- Clamps one end of a thin plastic hinge leaf in a pen plotter. Each product has two, so 800 a year.
- Datum: the middle of the clamped strip.
- The leaf is 15 wide and 0.25 thick, and 3.8 of its length is to be held. A window 5 wide in its middle leaves two straps to bend, each 5 wide and centred on a screw. The window runs 0.5 into the held strip.
- Two M2 x 5 socket screws, 10 apart on the strip's middle line, press the plate down. Their heads are 3.8 across and the threads behind are at least 4.8 deep.
- The leaf bends about 7 degrees each way at the plate's long edge, many times in each drawing, and up to 21 degrees when lifted by hand.
- Pressure must reach the leaf between the screws too.
- Both plates ride on the moving pen arm, so weight counts.

Screw heads alone would pinch the leaf at two spots and let the corners of the straps creep. A strip of 304 stainless, 15 x 3.8 x 0.5 mm, spreads the pressure across both straps and sets a straight line from which the leaf bends. It weighs about 0.2 g.

The plate is too thin to press the whole held area. As a beam on the plastic it has EI = 193,000 x 3.8 x 0.5³ / 12 = 7,640 N mm², and the leaf, at 2,800 MPa, a stiffness k = 2,800 x 3.8 / 0.25 = 42,560 N/mm². Pressure then reaches about π/2 x (4EI/k)^¼ = 1.4 mm past each head. The corners of the straps lie 1.2 mm past the heads, so they are held, though with little to spare. Some 3 mm in the middle is hardly pressed. The window leaves nothing to bend there, but the brief wants pressure between the screws too, and the plate as drawn misses that.

The plate must become 1.5 mm thick. The reach grows with the thickness to the power ¾, so it becomes 1.4 x 3^¾ = 3.2 mm, and the heads are 6.2 mm apart, or 3.1 mm from the middle. The M2 x 5 screws then still reach 3.25 mm into the thread, over one and a half diameters. Each plate will weigh about 0.6 g. The screw heads on the bracket stand 1 mm higher and stop the arm at about 16 degrees when it is lifted by hand, still well above the 7 it works at.

The outline is flat and small, so it is laser cut. The plates are then tumbled, because a sharp cut edge would score the plastic where it flexes. The corners have a 0.5 mm radius.

Holes of 2.2 mm clear the M2 screws and leave 0.8 mm of metal to each long edge. Through plate and leaf, a 5 mm screw reaches 4.25 mm into the thread and can't bottom, even where that is only 4.8 mm deep.

CAD program (CadQuery, mm):

```python
"""Hinge plate."""

import cadquery as cq

M2_CLEAR = 2.2
HINGE_SCREWS = 10
LEAF_W = 15
LEAF_GRIP = 3.8
HINGE_PLATE_T = 0.5


def row(count, pitch, middle=0):
    return [middle + (k - (count - 1) / 2) * pitch for k in range(count)]


HINGE_XS = row(2, HINGE_SCREWS)

result = (
    cq.Workplane("XY")
    .box(LEAF_W, LEAF_GRIP, HINGE_PLATE_T, centered=(True, True, False))
    .edges("|Z")
    .fillet(0.5)
    .faces(">Z")
    .workplane(origin=(0, 0, 0))
    .pushPoints([(x, 0) for x in HINGE_XS])
    .hole(M2_CLEAR)
)
```
